Needed: the closing disc of a DN750 butterfly valve for raw water, 200 a year. It turns on a vertical axis inside a rubber-lined body. Sizes are from the disc's centre.

- Rubber bore: radius 371.2 mm, 50 wide. When shut, the disc must press 1 to 2 mm into it all round.
- Rubber flats across the axis at ±363 mm, 124 wide with edges rounded to 30 mm radius, to be pressed 1 to 2 mm at every angle.
- Two shafts of 63.35 mm enter along the axis and end at ±245. Their bushes start at ±383.
- Three pins cross the axis square to the disc, at +316, +272 and −302. They taper 1:50, from 16 mm at 58 behind the axis, widening to the front. At 58 behind the axis each pin's nut and 21.1 mm washer need a flat seat.
- Load: 10 bar from either side, 436 kN in all.
- Torque: 5,000 Nm through the two upper pins.

The disc is a beam between two bushes. Each half carries 218 kN, centred 158 mm out, so the middle sees 218 × (383 − 158) = 49 kNm. A hub 142 mm across with a 66 mm hollow takes that at 183 MPa. Ductile iron yields at about 320 and casts well at this size; nickel plating protects it from the water.

The hub narrows to about 118 mm at its ends, where bending is small and the flats round off. It ends at ±364.9, which presses the rubber 1.9 mm. At mid-height the plate thins from 58 mm at the axis to about 17 at the rim, so the casting also feeds from the hub outwards.

The rim is 745 mm across, 1.3 mm into the rubber, and crowned to 16 mm radius so that no edge cuts it. The hub's ends turn in the rubber flats, where a sharp outer edge would sit 1.3 to 1.8 mm deep and could cut them. That edge is rounded to 3 mm, so the round ends 0.9 mm clear of the flats. Where the hub runs into the rim, the rim's curve trims this round to a blunt edge of about 120° or more, which runs out of the rubber. Only the outer 120 mm of each shaft bore is close, at 63.4 mm. Both are ground in one line. Spot faces of 26 mm seat the washers.

CAD program (FreeCAD, mm):

```python
"""Disc."""

import math

import FreeCAD as App
import Part
from FreeCAD import Vector

LINER_FLAT = 363
DISC_D = 745
FLAT_SQUEEZE = 1.9
DISC_FLAT = LINER_FLAT + FLAT_SQUEEZE
DISC_END, DISC_MID = (58, 14, 4), (71, 29, 8)  # hub radius, then half the plate at the axis and at the rim
HUB_BLEND = 45
HUB_ROUND = 3  # the outer edge of the hub's ends, which turns in the rubber
BEAD_R, BEAD_H, BEAD_BLEND = 16, 3, 10  # the rim's crown
HUB_BORE, HUB_DEEP, HUB_ROOM = 63.4, 120, 66
PIN_AT = (316, 272, -302)
PIN_FRONT = 67
PIN_D = 16
PIN_TAPER = 50
PIN_BACK = 58
PIN_SPOT = 26
PIN_TAIL = 18

X, Y, Z = Vector(1, 0, 0), Vector(0, 1, 0), Vector(0, 0, 1)


def arc_middle(centre, radius, start, end):
    """The point halfway along the shorter arc from start to end."""
    return centre + ((start + end) * 0.5 - centre).normalize() * radius


def disc_section(z, reach, hub, middle, rim):
    """Outline of plate and hub at one height, with the hub blended into the plate."""
    slope = math.atan2(middle - rim, reach)
    along = Vector(math.cos(slope), -math.sin(slope), 0)
    normal = Vector(math.sin(slope), math.cos(slope), 0)
    rise = middle * math.cos(slope) + HUB_BLEND
    blend = normal * rise + along * math.sqrt((hub + HUB_BLEND) ** 2 - rise**2)
    on_plate = blend - normal * HUB_BLEND
    on_hub = blend * (hub / (hub + HUB_BLEND))
    between = arc_middle(blend, HUB_BLEND, on_plate, on_hub)

    half = [Vector(reach, -rim, 0), Vector(reach, rim, 0), on_plate, between, on_hub, Vector(0, hub, 0)]
    half += [Vector(-p.x, p.y, 0) for p in (on_hub, between, on_plate, half[1])]
    edges = []
    for side in (1, -1):
        p = [point * side + Z * z for point in half]
        edges += [
            Part.LineSegment(p[0], p[1]).toShape(),
            Part.LineSegment(p[1], p[2]).toShape(),
            Part.Arc(p[2], p[3], p[4]).toShape(),
            Part.Arc(p[4], p[5], p[6]).toShape(),
            Part.Arc(p[6], p[7], p[8]).toShape(),
            Part.LineSegment(p[8], p[9]).toShape(),
        ]
    return Part.Wire(edges)


def disc_casting(reach=DISC_D / 2 + 8):
    """Plate and hub before the rim is cut: thickest in the middle, where the water bends it most."""
    sections = [
        disc_section(z, reach, *sizes)
        for z, sizes in ((-reach, DISC_END), (0, DISC_MID), (reach, DISC_END))
    ]
    return Part.makeLoft(sections, True, False, False, 8)


def pin_d(front):
    """The taper's diameter so far in front of the shaft's axis."""
    return PIN_D + (front + PIN_BACK) / PIN_TAPER


def pin_hole(z):
    return Part.makeCone(
        pin_d(PIN_FRONT) / 2, pin_d(-PIN_FRONT) / 2, 2 * PIN_FRONT, Vector(0, -PIN_FRONT, z), Y
    )


def bore(diameter, half_length):
    return Part.makeCylinder(diameter / 2, 2 * half_length, Vector(0, 0, -half_length), Z)


def disc_outline():
    """Half the profile of the rim, from pole to pole."""
    ball_r = DISC_D / 2 - BEAD_H
    bead = Vector(0, 0, DISC_D / 2 - BEAD_R)
    out = (bead.z**2 + (ball_r + BEAD_BLEND) ** 2 - (BEAD_R + BEAD_BLEND) ** 2) / (2 * bead.z)
    blend = Vector(0, math.sqrt((ball_r + BEAD_BLEND) ** 2 - out**2), out)
    pole = Vector(0, ball_r, 0)
    on_ball = blend * (ball_r / (ball_r + BEAD_BLEND))
    on_bead = bead + (blend - bead) * (BEAD_R / (BEAD_R + BEAD_BLEND))

    p = [
        pole,
        arc_middle(Vector(), ball_r, pole, on_ball),
        on_ball,
        arc_middle(blend, BEAD_BLEND, on_ball, on_bead),
        on_bead,
        Vector(0, 0, DISC_D / 2),
    ]
    p += [Vector(0, -q.y, q.z) for q in reversed(p[:5])]
    edges = [Part.Arc(p[i], p[i + 1], p[i + 2]).toShape() for i in range(0, 10, 2)]
    edges.append(Part.LineSegment(p[10], p[0]).toShape())
    return Part.Face(Part.Wire(edges))


# a sphere with a crowned rim, whose edges stay clear of the rubber
outline = disc_outline()

# the hub's ends are cut flat and rounded before the rim is cut, so the crown stays whole
casting = disc_casting().common(
    Part.makeBox(
        DISC_D + 2, DISC_D, 2 * DISC_FLAT, Vector(-(DISC_D + 2) / 2, -DISC_D / 2, -DISC_FLAT)
    )
)
end_edges = [
    edge
    for face in casting.Faces
    if abs(face.CenterOfMass.z) > DISC_FLAT - 0.01
    for edge in face.Edges
    if abs(edge.CenterOfMass.x) < DISC_D / 2
]
casting = casting.makeFillet(HUB_ROUND, end_edges)

disc = (
    outline.revolve(Vector(), Y, 360)
    .common(casting)
    .cut(bore(HUB_BORE, DISC_D / 2))
    .cut(bore(HUB_ROOM, DISC_FLAT - HUB_DEEP))
)

for z in PIN_AT:
    disc = disc.cut(pin_hole(z))

for z in PIN_AT:
    disc = disc.cut(Part.makeCylinder(PIN_SPOT / 2, PIN_TAIL, Vector(0, PIN_BACK, z), Y))

result = disc
Part.show(result)
```
